Cartons can fall on a robot's shoulder motor, and people lean on it, so it needs a cover from above. The motor is 180 mm square and stands out 320 mm from a machined face, which is round and about 376 mm across, centred on the motor's axis. Two M8 threads in that face lie 163 mm above the axis, 45 mm to either side. The motor's plugs leave downward and must stay reachable, and air must pass round the housing. Allow for a push of 250 N straight down at the cover's outer end. The surroundings are dusty with occasional drips; 300 a year.

The cover hangs from two screws at one end, so stiffness decides its shape. I fold it from 3 mm DC01 as an upside-down channel, 240 mm wide and 300 mm long, with sides 95 mm deep. It leaves 48 mm of air above the motor and 27 mm on each side. The underside is open for the plugs. The last 20 mm of the motor stays uncovered. Black paint keeps the steel from rusting under the drips.

A tab 150 mm wide folds up at the inner end to take the screws. The sides end 0.3 mm from the machined face, so under load their lower corners prop the roof against it, 117 mm below the screws. A push of 250 N at 300 mm then pulls the screws with 640 N together. The tab bends at its fold with 640 × 25 N mm, about 71 MPa.

Notches between tab and sides keep the three folds apart.

The part in build123d (millimetres):

```python
"""J2 motor roof."""

import math
from typing import NamedTuple
from build123d import *

SHOULDER_X, SHOULDER_Z = 312, 680
K_FACTOR = 0.38
PITCH = {3: 0.5, 4: 0.7, 5: 0.8, 6: 1, 8: 1.25, 10: 1.5, 12: 1.75, 16: 2, 20: 2.5, 24: 3}
CLEARANCE = {3: 3.4, 4: 4.5, 5: 5.5, 6: 6.6, 8: 9, 10: 11, 12: 13.5, 16: 17.5, 20: 22}
HEAD = {3: 5.5, 4: 7, 5: 8.5, 6: 10, 8: 13, 10: 16, 12: 18, 16: 24, 20: 30}  # ISO 4762
WASHERS = {5: (5.3, 10, 1), 6: (6.4, 12, 1.6), 8: (8.4, 16, 1.6), 10: (10.5, 20, 2), 12: (13, 24, 2.5)}  # ISO 7089: bore, outside, thickness
CUT = Mode.SUBTRACT


def facing(way, x=0, y=0, z=0):
    """The plane through a point that looks along "+X", "-Y" and so on. Its own x is the piece's X (Y if it looks along X)."""
    normal = [(way[1] == axis) * (1 if way[0] == "+" else -1) for axis in "XYZ"]
    return Plane((x, y, z), x_dir=(0, 1, 0) if way[1] == "X" else (1, 0, 0), z_dir=normal)


def box(x0, x1, y0, y1, r=0):
    return [(x0, y0, r), (x1, y0, r), (x1, y1, r), (x0, y1, r)]


def outline(corners):
    """A face in XY through corners (x, y) or (x, y, radius)."""
    stops = []
    for k, corner in enumerate(corners):
        here, radius = Vector(*corner[:2]), corner[2] if len(corner) > 2 else 0
        back, on = ((Vector(*corners[(k + step) % len(corners)][:2]) - here).normalized() for step in (-1, 1))
        half = math.radians(back.get_angle(on)) / 2
        leg = radius / math.tan(half)
        stops.append((here + back * leg, here + (back + on).normalized() * (radius / math.sin(half) - radius), here + on * leg) if radius else (here,))
    edges = []
    for stop, following in zip(stops, stops[1:] + stops[:1]):
        if len(stop) == 3:
            edges.append(Edge.make_three_point_arc(*stop))
        if (following[0] - stop[-1]).length > 1e-6:
            edges.append(Edge.make_line(stop[-1], following[0]))
    return Face(Wire(edges))


class Holes(NamedTuple):
    """Holes from a plane, against its normal. How: "drill", "tap", "ream", or "sink" for a counterbore."""

    plane: Plane
    at: list
    d: float
    depth: float
    how: str = "drill"
    blind: bool = False
    pitch: float = 0  # of a fine thread

    def solids(self):
        bore = Solid.make_cylinder(self.d / 2, self.depth)
        return [self.plane.location * Pos(x, y, -self.depth) * bore for x, y in self.at]


def machined(*features):
    add([solid for feature in features for solid in feature.solids()], mode=CUT)


class Bolts(NamedTuple):
    """A set of socket screws. The plane is the joint face and looks toward the heads, which bear grip above it, or on washers that lie there."""

    plane: Plane
    at: list
    m: int
    grip: float
    length: float
    washers: bool = False

    @property
    def head(self):
        return self.grip + (WASHERS[self.m][2] if self.washers else 0)

    @property
    def thread(self):
        return self.length - self.head + 2 * PITCH[self.m]

    def clear(self, over=0):
        return Holes(self.plane.offset(self.grip + over), self.at, CLEARANCE[self.m], self.grip + over)

    def sunk(self, depth):
        return Holes(self.plane.offset(self.grip + depth), self.at, HEAD[self.m] + 2, depth, "sink", True)

    def tapped(self, through=0):
        return Holes(self.plane, self.at, self.m, through or self.thread, "tap", not through)

    def on(self, plane):
        return self._replace(plane=plane)

    def places(self, frame=Location()):
        return [frame * self.plane.location * Pos(x, y, self.head) for x, y in self.at]

    def threads(self):
        ends = [[tuple(self.plane.from_local_coords((x, y, z))) for z in (0, -self.thread)] for x, y in self.at]
        return [{"male": False, "d": self.m, "pitch": PITCH[self.m], "from": a, "to": b} for a, b in ends]


class Sheet(NamedTuple):
    """A flat blank with holes (d, x, y), right-angle bends (from, to, angle) and windows (corners). What lies to the left of a bend's line folds, on a radius of one thickness."""

    t: float
    corners: list
    holes: list = []
    bends: list = []
    windows: list = []

    def flat(self):
        with BuildSketch() as blank:
            add(outline(self.corners))
            for d, x, y in self.holes:
                with Locations((x, y)):
                    Circle(d / 2, mode=CUT)
            for window in self.windows:
                add(outline(window), mode=CUT)
        return blank.sketch

    def folded(self):
        t, zone = self.t, bend_zone(self.t)
        with BuildPart() as sheet:
            extrude(self.flat(), t, dir=(0, 0, 1))
            for a, b, angle in self.bends:
                line = Vector(*b) - Vector(*a)
                root = Plane(Vector(*a), x_dir=line, z_dir=(0, 0, 1)).location * Pos(0, -zone / 2)
                axis = Axis((0, 0, 2 * t if angle > 0 else -t), (1, 0, 0))
                beyond = Pos(-5 * t, 0, -500) * Solid.make_box(line.length + 10 * t, 1000, 1000)
                leg = sheet.part & root * Pos(0, zone) * beyond
                add(root * beyond, mode=CUT)
                add(root * (Pos(0, -zone) * root.inverse() * leg).rotate(axis, angle))
                add(root * Solid.revolve(Plane.XZ * outline(box(0, line.length, 0, t)), 90, axis if angle > 0 else -axis))
        return sheet.part


def bend_zone(t):
    return math.pi / 2 * (1 + K_FACTOR) * t


def setback(t):
    """From a bend's outer corner to its line in the flat."""
    return 2 * t - bend_zone(t) / 2


MOTOR_TO_SEAT = 115  # J2 and J3: from the motor's face to the reducer's
J2_SEAT = -15
J2_MOTOR_Y = J2_SEAT + MOTOR_TO_SEAT
J2_LEFT = facing("+Y", SHOULDER_X, J2_MOTOR_Y, SHOULDER_Z)
ROOF_T, ROOF_HALF, ROOF_Z, ROOF_LONG, ROOF_DROP, ROOF_TAB = 3, 120, 138, 300, 95, 44
ROOF_BOLTS = Bolts(J2_LEFT, [(-45, -163), (45, -163)], 8, ROOF_T, 16)


def roof_sheet():
    """The roof lies in the flat, underside on z = 0, which is 138 above the motor's axis, with y out from the machined face; the sides fold down and prop it against that face, and the tab folds up."""
    t, back = ROOF_T, setback(ROOF_T)
    x, tab, notch = ROOF_HALF - back, 75, 5 * t
    edge, top = x + ROOF_DROP - back, 2 * back - ROOF_TAB
    half = [(tab, top, 8), (tab, notch), (x + notch, notch), (x + notch, 0.3), (edge, 0.3), (edge, ROOF_LONG, 8)]
    holes = [(CLEARANCE[8], u, 2 * back + v + ROOF_Z) for u, v in ROOF_BOLTS.at]
    return Sheet(t, half + [(-c[0], *c[1:]) for c in half[::-1]], holes, [((tab, back), (-tab, back), 90), ((x, ROOF_LONG), (x, notch), -90), ((-x, notch), (-x, ROOF_LONG), -90)])


ROOF = roof_sheet()
sheet = ROOF
holes = ()

with BuildPart() as piece:
    add(sheet.folded())
    if holes:
        machined(*holes)

result = piece.part
```
